The landing gear of a 26 kg spraying drone has a front and a rear leg hoop. On each side a straight member joins them near the ground. Lengths count from this member's middle.

- At each end it meets a coupler with a collar, whose face is 141 mm from the middle, and a spigot 14.2 mm across and 20 mm long that points inward.
- Each spigot has an M4 cross thread, 130 mm from the middle, reached from above.
- Padded corners normally touch the ground, 290 mm to each side of the middle. The worst case is a stone under the middle that carries half the weight, 128 N.
- Mud, fertiliser and pesticide.
- 400 a year.

A stone under the middle bends this member most: 128 N x 580 mm / 4 = 18.6 N m. Drawn 6061-T6 tube carries that with little mass and needs only sawing and drilling.

I use 11/16 inch tube, 17.46 mm across with a 1.5 mm wall. Its section modulus is 277 mm³, so the stone causes 67 MPa, well below yield. The 14.46 mm bore slides over the 14.2 mm spigots with 0.26 mm of play.

The tube is 282 mm long, so its ends stand against both collars and push is carried by the faces. A 4.5 mm hole, 11 mm from each end, lets an M4 screw into the spigot. It goes through the upper wall only, so the lower wall stays whole.

CAD program (build123d, mm):

```python
"""Skid tube."""

from build123d import *

CLEAR = {3: 3.4, 4: 4.5, 5: 5.5}
LEG_D = 17.462
LEG_WALL = 1.5
COUPLER_X = 152
COUPLER_L = 22
COUPLER_SCREW = 22
UP = (Align.CENTER, Align.CENTER, Align.MIN)

with BuildPart() as skid:
    with BuildSketch(Plane.YZ):
        Circle(LEG_D / 2)
        Circle(LEG_D / 2 - LEG_WALL, mode=Mode.SUBTRACT)
    extrude(amount=COUPLER_X - COUPLER_L / 2, both=True)
    with GridLocations(2 * (COUPLER_X - COUPLER_SCREW), 0, 2, 1):
        Cylinder(CLEAR[4] / 2, LEG_D, align=UP, mode=Mode.SUBTRACT)

result = skid.part
```
